This is the low band round each end of a warehouse vehicle. It closes the gap between base plate and cover, and a self-adhesive safety edge, 14 mm high, sticks to its foot. Expect knocks and passing hands, but no share of the payload.

Heights are from the floor, the rest from the vehicle's centre. The outside follows the body: the nose is an arc of R850 that reaches 486 mm out, the corners are R120, and the sides are 680 mm apart. Side skirts take over 332 mm from the centre. The base plate is 6 mm thick, its underside is at 27 mm and its edge lies 2 mm inside the body line. The band's top is at 75 mm.

An end panel behind it has pockets whose openings reach down to 62 mm, within 88 mm of the middle. The edge's lead, in a 6.6 mm sleeve, passes inward 120 mm to one side at 37 mm. We need 400 a year.

A strip of 2 mm S235 fills the space between base plate and body line exactly. It is laser-cut flat, about 820 mm long and 48 mm high, then rolled to the nose and its two corners. That needs no press tool, which 400 a year would hardly pay for.

Rolling cannot jump from R850 to R120 at a point, so a 3 mm flat separates the bends. The band is welded to the base plate's rim, in stitches that stay clear of the lead's hole, which begins only 0.5 mm above the plate.

The notch for the panel is 202 mm wide and goes down to 57 mm, which leaves 5 mm under the lowest opening and 13 mm beside the outermost one. A full 30 mm of band remains below, enough for the 14 mm safety edge.

The lead's hole is 7 mm. Hands meet the long edges and the notch, so these are broken by 0.4 mm. That alone would leave the notch's two upper corners square, and a hand can catch on them: they are rounded to R3 in the laser cut.

The part in build123d (millimetres):

```python
"""End band. z = 0 is its underside, 27 mm above the floor; x and y start from the vehicle's centre, and the nose points to -y."""

import math
from build123d import *

SIDES = (-1, 1)  # the robot's right, then its left
UP = (0, 0, 1)
AHEAD = (0, -1, 0)
LEFT = (1, 0, 0)
ON = (Align.CENTER, Align.CENTER, Align.MIN)
EDGE_BREAK = 0.4  # on cut edges that a hand meets
BODY_W, BODY_L, NOSE_R, CORNER_R = 680, 972, 850, 120
CORNER_X = BODY_W / 2 - CORNER_R
BASE_Z, BAND_TOP, BAND_T = 27, 75, 2
BAND_FLAT = 3  # between two rolled bends
BAND_NOTCH_W, BAND_NOTCH_Z = 202, 57
BAND_NOTCH_R = 3  # on the notch's upper corners, where a hand could catch
BUMPER_LEAD_X = 120
BUMPER_LEAD_Z = 37
BUMPER_LEAD_D = 7


def at(point, way=UP, across=None):
    """A place whose z axis points that way."""
    return Plane(point, x_dir=across, z_dir=way).location


def polar(r, angle, centre=(0, 0)):
    return centre[0] + r * math.cos(math.radians(angle)), centre[1] + r * math.sin(math.radians(angle))


def crosswise(y, x=0, z=0):
    """A plate that stands across from y forward: its own x and y lie along x and z."""
    return at((x, y, z), AHEAD, LEFT)


BUMPER_LEAD = Pos(0, NOSE_R - BODY_L / 2, BUMPER_LEAD_Z) * Rot(0, 0, math.degrees(BUMPER_LEAD_X / NOSE_R)) * crosswise(-NOSE_R)


def band_angle():
    """How far the nose turns from the middle to the short flat before each corner."""
    return math.degrees(math.asin(CORNER_X / math.hypot(NOSE_R - CORNER_R, BAND_FLAT)) - math.atan2(BAND_FLAT, NOSE_R - CORNER_R))


turn, bow = band_angle(), (0, NOSE_R - BODY_L / 2)
corner = polar(BAND_FLAT, turn, polar(NOSE_R - CORNER_R, turn - 90, bow))
edge = lambda r, angle, centre, side: (side * polar(r, angle, centre)[0], polar(r, angle, centre)[1])
with BuildPart() as band:
    with BuildSketch():
        with BuildLine():
            for inset in (0, BAND_T):
                ThreePointArc(*(polar(NOSE_R - inset, angle - 90, bow) for angle in (-turn, 0, turn)))
                for side in SIDES:
                    Line(edge(NOSE_R - inset, turn - 90, bow, side), edge(CORNER_R - inset, turn - 90, corner, side))
                    ThreePointArc(*(edge(CORNER_R - inset, angle, corner, side) for angle in (turn - 90, -30, 0)))
            for side in SIDES:
                Line(edge(CORNER_R, 0, corner, side), edge(CORNER_R - BAND_T, 0, corner, side))
        make_face()
    extrude(amount=BAND_TOP - BASE_Z)
    with Locations((0, -BODY_L / 2, BAND_NOTCH_Z - BASE_Z)):
        Box(BAND_NOTCH_W, 40, BAND_TOP, align=ON, mode=Mode.SUBTRACT)
    fillet(band.edges().filter_by(Axis.Y).group_by(Axis.Z)[-1], BAND_NOTCH_R)
    cut_faces = [face for axis in (Axis.X, Axis.Y, Axis.Z) for face in band.faces().filter_by(axis)]
    chamfer([rim for face in cut_faces for rim in face.edges() if rim.length > BAND_T + EDGE_BREAK], EDGE_BREAK)
    with Locations(Pos(0, 0, -BASE_Z) * BUMPER_LEAD):
        Hole(BUMPER_LEAD_D / 2, 2 * BAND_T)

result = band.part
```
